- Soft running surface for a robotic mower's front caster, which swivels constantly on turf and paving.
- Datum: wheel centre and mid-plane.
- The axle is 45 mm above the ground.
- Rim: made in two halves that close on the tyre from both sides; Ø75.7 at mid-plane, Ø76 at 14 mm either side.
- Flanges stand beyond 14 mm on both sides, Ø82. They must not touch paving.
- Load: 192 N at worst, when the mower is set down on one caster.
- Sun, water, fertiliser; 80,000 a year.

The rim opens, so the tyre can be a plain closed ring with no bead or glue. Thermoplastic elastomer suits it: it moulds as fast as a hard plastic.

The ring is 28 mm wide and fills the space between the flanges, which hold it sideways. Its inside follows the rim's slight waist but is 0.15 mm smaller in radius, so it is stretched by 0.4% and grips.

The outside is crowned, 45 mm in radius at the middle and 42 at the edges. On a hard surface the wheel then stands on a narrow band and swivels with little scrubbing. The edges still stand 1 mm above the flanges. At mid-plane the rubber is 7.3 mm thick, to soften the knock of setting down. The mould parts at the crown, its largest diameter.

The model, in CadQuery:

```python
"""Caster tyre."""

import cadquery as cq

THIN = 2.5  # each flange of the rim
CASTER_R = 45
CASTER_HALF = 16.5
CASTER_RIM_R = 38

half = CASTER_HALF - THIN
tyre = (
    cq.Workplane("XZ")
    .moveTo(CASTER_R - 3, -half)
    .threePointArc((CASTER_R, 0), (CASTER_R - 3, half))
    .lineTo(CASTER_RIM_R - 0.15, half)
    .lineTo(CASTER_RIM_R - 0.3, 0)
    .lineTo(CASTER_RIM_R - 0.15, -half)
    .close()
    .revolve(360, (0, 0, 0), (0, 1, 0))
)

result = tyre
```
